Wanted: one blade of a two-bladed folding propeller that turns clockwise seen from above. The propeller is 533 mm across. It lifts 31 N at 4,000 rpm in hover and about 55 N at 5,400 rpm at peak, when each blade pulls outward with about 1,100 N.

The blade swings on an upright 8 mm steel post, 19 mm from the rotor's axis, between two 18 mm plastic washers that stand 5 mm apart. A disc spring above the upper washer gives way to the root's tolerance, and nips the root with about 130 N. A cross bar on the hub has its face 12.3 mm inboard of the post's centre. The blade must clear it while swinging and come to rest against it about 90° either way.

Seed, dust and rain strike the blade. A machine takes eight, so we need 800 a year, all alike in weight and shape.

Twisted, thin and repeated 800 times a year, this shape belongs in a mould. PA6 with 30% glass is stiff enough to keep its twist and tough against seed.

In hover, air passes the disc at about 7.5 m/s. A pitch of 178 mm sets the blade at 8° at 200 mm radius, where the inflow is about 5°. That leaves 3° of attack, with about 4.5% camber there for the rest of the lift: 3% from the section's arch, and 1.5% because its back is fuller than its face. The chord is widest, 44 mm, at 88 to 108 mm radius and falls to 7 mm at the tip. Thickness drops from 4.4 to 1.4 mm, and edges stay 0.8 mm thick so that they fill.

The root is 24 mm wide and 5 mm thick, with an 8.25 mm bore. The pull gives 1,100 / (15.75 x 5) = 14 MPa on average beside the bore. A flat 11 mm behind the bore's centre keeps the gate mark off the cross bar. Thrust bends the neck just outside the root; a spin test must prove it.

The part in build123d (millimetres):

```python
"""Blade CW. The origin is on the post's axis, at half the root's thickness; x runs outward and z up. Radii in BLADE are from the rotor's axis."""

import math
from build123d import *

AHEAD = (Align.MIN, Align.CENTER)


def cos(angle):
    return math.cos(math.radians(angle))


PROP_D = 533
PROP_PITCH = 178
PIVOT_R = 19
PIVOT_D = 8
PIVOT_PLAY = 0.25
ROOT_W, ROOT_L, ROOT_T, EDGE_T = 24, 16, 5, 0.8
CAMBER = 0.03
ROOT_END = 11  # a flat keeps the gate's vestige off the cross bar
BLADE = [(28, 22, 4.4, 0, 0), (36, 22.5, 4.4, 0, 0), (46, 26, 4.4, 0.2, 0.2), (58, 34, 4.4, 0.6, 0.8), (72, 41, 4.3, 0.92, 1.6), (88, 44, 4.1, 1, 2),
         (108, 44, 3.8, 1, 2.2), (132, 42, 3.5, 1, 2.4), (158, 38, 3.1, 1, 2.6), (184, 33, 2.7, 1, 2.8), (210, 28, 2.3, 1, 3), (232, 23, 2, 1, 3.2),
         (248, 18, 1.8, 1, 3.3), (259, 13, 1.6, 1, 3.4), (PROP_D / 2, 7, 1.4, 1, 3.5)]


def blade_slope(radius, share):
    return share * PROP_PITCH / (2 * math.pi * radius)


def blade_section(radius, chord, thick, share, rise, hand):
    """A flat bar at the root, a cambered aerofoil further out; the leading edge lies toward hand * y."""
    slope = blade_slope(radius, share)
    wide, nose, upper = chord / math.hypot(1, slope), 0.5 - 0.12 * share, 0.5 + 0.3 * share

    def spot(s, side):
        y = (nose - s) * wide
        swell = math.sin(math.pi * s ** (1 - 0.4 * share)) ** (0.3 + 0.4 * share) if 0 < s < 1 else 0
        arch = CAMBER * share * chord * 4 * s * (1 - s)
        return radius - PIVOT_R, hand * y, rise + y * slope + arch + side * (EDGE_T / 2 + (thick - EDGE_T) * swell * (upper if side > 0 else 1 - upper))

    steps = [(1 - cos(22.5 * k)) / 2 for k in range(9)]
    back, face = [spot(s, 1) for s in steps], [spot(s, -1) for s in steps[::-1]]
    return Wire([Edge.make_spline(back), Edge.make_line(back[-1], face[0]), Edge.make_spline(face), Edge.make_line(face[-1], back[0])])


hand = -1

with BuildPart() as part:
    with BuildSketch() as root:
        Circle(ROOT_W / 2)
        Rectangle(ROOT_L, ROOT_W, align=AHEAD)
        split(bisect_by=Plane.YZ.offset(-ROOT_END))
    extrude(amount=ROOT_T / 2, both=True)
    add(Solid.make_loft([blade_section(*row, hand) for row in BLADE]))
    Hole((PIVOT_D + PIVOT_PLAY) / 2)

result = part.part
```
